The leg of a measuring bridge stands on a sliding saddle, and this piece joins them through a slot in the covers. Heights are from the saddle's two rails; y is measured from the guide's centreline and x from the leg's middle. The rails lie at y -93 to -76 and 18 to 36, can be tapped, and hold 6 mm dowels, 10 mm proud, at (-120, -85) and (110, 27). A fabric band runs between them, 2 mm below their tops. The slot is open from y -85 to -16; the covers' undersides are at 14 mm. The leg's foot sits at 24 mm and reaches from y -76 to 67; its M8 holes, 294 x 28 mm apart, and its dowel holes at x ±110 are centred on y -48. It brings 700 N down and 200 N m of tipping along x. The 700 N acts at y 0, over the saddle's air pads, and drops by about 200 N as the carriage on the bridge's beam runs to the far end. Need: 300 a year.

The piece must be wide below the covers and narrow where it passes them. So it has a base of 360 x 129 x 10 mm on the rails and a neck of 330 x 55 mm that rises to 24 mm. The neck clears the slot's edges by 8 and 6 mm, and the base runs 4 mm under the covers. Its six M6 screws are sunk flush for that reason.

I mill it from 6061 plate and anodise it. Stress is small; stiffness counts. The 700 N acts 84.5 mm from the outer rail's middle and 27 mm from the inner one's, so the inner rail takes about 76% of it, 530 N, across 40 mm of the 10 mm base: roughly 5.5 µm of bending. About 1.6 µm of that comes and goes as the carriage travels; it repeats, so the machine's error map can take it up.

The tipping puts 200/0.294 = 680 N on each pair of M8 screws, for which the neck is tapped through its full 24 mm. Holes reamed to 6.02 mm slide over the saddle's dowels, and the neck holds two pressed dowels for the leg, so the joint returns to its place.

The part in build123d (millimetres):

```python
"""Shoe."""

import math
from functools import cache
from build123d import *

DOWEL_D = 6
DOWEL_PRESS = 5.98
DOWEL_SLIDE = 6.02
DOWEL_DEPTH = 11
RIM_Z = 54
SHOE_X, SHOE_Y, SHOE_T, SHOE_GRIP, NECK_Y, NECK_Z = (-190, 170), (-93, 36), 10, 4, (-77, -22), 78
FLANGE_HALF = (165, 82)
CLEARANCE = {3: 3.4, 4: 4.5, 5: 5.5, 6: 6.6, 8: 9}
Z = Vector(0, 0, 1)


def sin(degrees):
    return math.sin(math.radians(degrees))


def tan(degrees):
    return math.tan(math.radians(degrees))


def spots(face, *points):
    """Places on a face, at these (u, v)."""
    return [face * Pos(*point) for point in points]


def pair(face, pitch):
    return spots(face, (-pitch / 2, 0), (pitch / 2, 0))


def square(face, length, width):
    return spots(face, *[(u * length / 2, v * width / 2) for u in (-1, 1) for v in (-1, 1)])


def rod(d, start, end):
    return Solid.make_cylinder(d / 2, end - start, Plane((0, 0, start)))


def shifted(corners, by, closed=True):
    """The corners of a line moved to its left; by is one distance, or one for each side."""
    points, count = [Vector(*c[:2]) for c in corners], len(corners)
    by = by if isinstance(by, list) else [by] * count
    out = []
    for k, point in enumerate(points):
        before, after = (point - points[k - 1]).normalized(), (points[(k + 1) % count] - point).normalized()
        if not closed and k in (0, count - 1):
            out.append(tuple(point + Z.cross(after if k == 0 else before) * by[k])[:2])
            continue
        turn = before.cross(after).Z
        point += (after * by[k - 1] - before * by[k]) / turn
        out.append((point.X, point.Y, *[r - math.copysign(1, turn) * by[k] for r in corners[k][2:]]))
    return out


def outline(corners, inset=0):
    """A face through corners (u, v, radius), whose sides are moved inward by inset."""
    area = sum(a[0] * b[1] - a[1] * b[0] for a, b in zip(corners, corners[1:] + corners[:1]))
    corners = shifted(corners if area > 0 else corners[::-1], inset)
    points, arcs, ends = [Vector(*c[:2]) for c in corners], [], []
    for k, point in enumerate(points):
        back, on = (points[k - 1] - point).normalized(), (points[(k + 1) % len(points)] - point).normalized()
        half, r = back.get_angle(on) / 2, corners[k][2] if len(corners[k]) > 2 else 0
        ends.append((point + back * r / tan(half), point + on * r / tan(half)))
        arcs.append([Edge.make_three_point_arc(ends[k][0], point + (back + on).normalized() * (r / sin(half) - r), ends[k][1])] if r else [])
    return Face(Wire([edge for k, arc in enumerate(arcs) for edge in (Edge.make_line(ends[k - 1][1], ends[k][0]), *arc)]))


def rectangle(u, v, r=0):
    return [(u[0], v[0], r), (u[1], v[0], r), (u[1], v[1], r), (u[0], v[1], r)]


def turned(*profile):
    """A solid of revolution about z through (diameter, z)."""
    return Solid.revolve(Face(Wire.make_polygon([(d / 2, 0, z) for d, z in profile])), 360, Axis.Z)


def cut(places, cutter):
    add([place * cutter for place in places], mode=Mode.SUBTRACT)


def drill(places, d, depth):
    """Plain holes into the piece under the face."""
    cut(places, rod(d, -depth, 0))


def clear(places, m, grip):
    """Clearance holes for screws of size m through the piece that lies on the face."""
    cut(places, rod(CLEARANCE[m], 0, grip))


def dowel_holes(places, d=DOWEL_PRESS):
    """Blind reamed holes under the face, drilled a little deeper."""
    core, bottom = DOWEL_D - 0.2, -DOWEL_DEPTH - 0.5
    cut(places, turned((0, 0), (d, 0), (d, -DOWEL_DEPTH), (core, -DOWEL_DEPTH), (core, bottom), (0, bottom - 0.3 * core)))


SHOE_SCREWS = spots(Pos(0, 0, RIM_Z), (-178, -85), (158, -85), (-178, 27), (-60, 27), (60, 27), (158, 27))
NECK = Pos(0, -48, NECK_Z)
LEG_BOLTS = square(NECK, 294, 28)
SADDLE_DOWELS = spots(Pos(0, 0, RIM_Z), (-120, -85), (110, 27))
SHOE_DOWELS = pair(NECK, 220)


@cache
def make_shoe():
    """Bridges the gap between the rails, whose tops lie at z = 54 here; its neck rises through the covers' slot"""
    with BuildPart() as shoe:
        with BuildSketch(Plane.XY.offset(RIM_Z)):
            add(outline(rectangle(SHOE_X, SHOE_Y, 4)))
        extrude(amount=SHOE_T)
        with BuildSketch(Plane.XY.offset(RIM_Z)):
            add(outline(rectangle((-FLANGE_HALF[0], FLANGE_HALF[0]), NECK_Y, 4)))
        extrude(amount=NECK_Z - RIM_Z)
        clear(SHOE_SCREWS, 6, SHOE_T)
        cut(SHOE_SCREWS, rod(11, SHOE_GRIP, SHOE_T))
        drill(LEG_BOLTS, 8, NECK_Z - RIM_Z)
        cut(SADDLE_DOWELS, rod(DOWEL_SLIDE, 0, SHOE_T))
        dowel_holes(SHOE_DOWELS)
    return shoe.part


result = make_shoe()
```
